Behind a PTFE lip seal on a sewer camera's swing pivot, something has to close the seal's chamber and keep the seal from creeping out under 0.8 bar of water. The chamber is 20 mm across, round a turning 17 mm shaft; above it the bore widens to 23 mm, and there is 1 mm of height on that step before a 17 × 23 × 4 ball bearing begins, with an outer ring that is flat from 21.1 mm outward and an inner ring up to 18.9. Two pivots a crawler make 400 a year.

The bearing's outer ring can hold this part down, so it needs no fastening of its own. It is a ring 22.9 mm across and 1 mm thick that lies on the step.

Only the rim, outside 21 mm, has the full thickness and meets the outer ring. Further in, the side toward the bearing is relieved by 0.3, so the turning inner ring runs clear.

The bore is 17.3 mm. That leaves about 0.15 all round the shaft, small enough to back up the PTFE and still free of contact. The water pushes with only 0.08 × π/4 × (20² − 17²) = 7 N, so 0.7 mm of metal is plenty.

It touches water if the seal leaks, hence stainless 303. I turn, relieve, bore and part it off in one chucking, which keeps the rim and the bore concentric.

CAD program (CadQuery, mm):

```python
"""Seal washer. Closes the gland of a trunnion's seal; the bearing's outer ring holds it down, and its inner ring runs clear"""

import cadquery as cq

BEARING = {"6002": (15, 32, 9), "6703": (17, 23, 4), "6800": (10, 19, 5), "6801": (12, 21, 5), "6802": (15, 24, 5), "6803": (17, 26, 5), "6900": (10, 22, 6)}
TRUNNION_D = 17
SEAL_WASHER_T = 1

_, d, _ = BEARING["6703"]
bore, t = TRUNNION_D + 0.3, SEAL_WASHER_T

washer = (
    cq.Workplane("XY")
    .circle((d - 0.1) / 2)
    .circle(bore / 2)
    .extrude(t)
    .cut(cq.Workplane("XY", origin=(0, 0, t - 0.3)).circle((d - 2) / 2).extrude(0.3))
)

result = washer
```
